In a gas pressure regulator, this seal keeps cylinder gas at 207 bar (310 bar on proof) from creeping past a screwed-in cartridge into the low-pressure chamber. It lies in a ring-shaped room 0.8 mm deep, 15 mm across outside and bounded inside by the cartridge's 12 mm stem, with a gap of only 0.1 mm round that stem below; the cartridge's nose closes the room from above and must come to stand on the steel body outside it, metal to metal, with about 7 kN. The gas is high-purity nitrogen or argon, no grease is allowed, the temperature runs from -40 to +74 °C, a new seal is fitted at each service, and production takes 1,000 a year.

PTFE suits the clean gas and the cold and needs no grease, but it creeps under load. Here it has almost nowhere to go, because steel shuts it in on all four sides and the cartridge stands on metal, not on the seal.

The size has to fill that room without overfilling it. A ring of 14.7 mm outside, 12.4 mm bore and 1 mm thickness has 49 mm³, and the room has 51 mm³, so it is 96% full once the ring is squeezed from 1 to 0.8 mm. The last 4% leaves the plastic space to grow when warm. A ring cut to the room's full 15 and 12 mm at the same thickness would have 64 mm³, more than the room holds.

The ring also drops in freely, with 0.15 mm all round outside and 0.2 mm inside. It is turned from rod, with plain square edges.

The model, in build123d:

```python
"""Flat seal."""

from build123d import *

SEAL_D, SEAL_BORE, SEAL_T = 14.7, 12.4, 1  # shut in on four sides, it fills 96% of its room
UP = (Align.CENTER, Align.CENTER, Align.MIN)


def rod(d, z0, z1, mode=Mode.ADD, top=None):
    """A round feature on the axis; with top it tapers to that diameter."""
    with Locations((0, 0, z0)):
        if top is None:
            Cylinder(d / 2, z1 - z0, align=UP, mode=mode)
        else:
            Cone(d / 2, top / 2, z1 - z0, align=UP, mode=mode)


with BuildPart() as seal:
    rod(SEAL_D, 0, SEAL_T)
    Hole(SEAL_BORE / 2)

result = seal.part
```
